Inside the tubular head of a picture light, one nut holds the tube to its hinge. This piece goes under the nut. Heights are measured from the inside of the tube's back wall.

- Tube: 24.2 mm bore, 0.6 mm steel wall, with a 6.3 mm hole for the stem. Outside, a support 42 mm long backs the wall.
- Stem: 6 mm thread, ending 9 mm up.
- Nut: 10 mm across flats, 5.2 mm high, to be fully engaged; clamp force about 2 kN.
- The lamp's reflector slides along the tube afterwards. Its two legs leave a 12.6 mm wide channel at the back wall, and this piece must stop it from turning.
- It is fitted through the light slot, about 15.5 mm wide.
- Hidden, dry and warm; 20,000 a year.

The nut needs a flat seat in a round tube, and the thin wall needs its force spread. Both come from one constant section, so the washer is sawn from an extruded 6063-T6 aluminium profile and drilled once, at 6.3 mm. Hidden inside the head, it needs no coating.

Its back is curved to the tube's 12.1 mm radius and its front is flat. It is 3.1 mm thick at the middle: the nut then ends at 8.3 mm and the stem stands 0.7 mm proud, so every thread is used.

The width is 12 mm. That holds the nut's 11.5 mm corners, passes the light slot, and leaves 0.3 mm each side in the reflector's channel, which lets the reflector slide but not turn. The length of 42 mm matches the support outside, so the wall is clamped between two equal lengths. The edges are rounded at 0.4 mm.

CAD program (FreeCAD, mm):

```python
"""Saddle washer.

The origin is on the tube's axis, 12.1 mm above the inside of the back wall; z points to the light slot.
"""

import math

import FreeCAD as App
import Part
from FreeCAD import Vector

TUBE_D = 25.4
TUBE_WALL = 0.6
TUBE_BORE = TUBE_D - 2 * TUBE_WALL
NIPPLE_HOLE = 6.3
SADDLE_L = 42
PAD_W, PAD_Z = 12, -9  # saddle washer

# height at which the pad's sides meet the tube bore
SIDE_Z = -math.sqrt((TUBE_BORE / 2) ** 2 - (PAD_W / 2) ** 2)

x0 = -SADDLE_L / 2
top_left = Vector(x0, -PAD_W / 2, PAD_Z)
bottom_left = Vector(x0, -PAD_W / 2, SIDE_Z)
bottom_mid = Vector(x0, 0, -TUBE_BORE / 2)
bottom_right = Vector(x0, PAD_W / 2, SIDE_Z)
top_right = Vector(x0, PAD_W / 2, PAD_Z)

profile = Part.Wire([
    Part.LineSegment(top_left, bottom_left).toShape(),
    Part.Arc(bottom_left, bottom_mid, bottom_right).toShape(),
    Part.LineSegment(bottom_right, top_right).toShape(),
    Part.LineSegment(top_right, top_left).toShape(),
])
pad = Part.Face(profile).extrude(Vector(SADDLE_L, 0, 0))

long_edges = [e for e in pad.Edges if e.BoundBox.XLength > SADDLE_L / 2]
pad = pad.makeFillet(0.4, long_edges)

pad = pad.cut(Part.makeCylinder(NIPPLE_HOLE / 2, TUBE_D / 2, Vector(0, 0, -TUBE_D / 2)))

result = pad
Part.show(result)
```
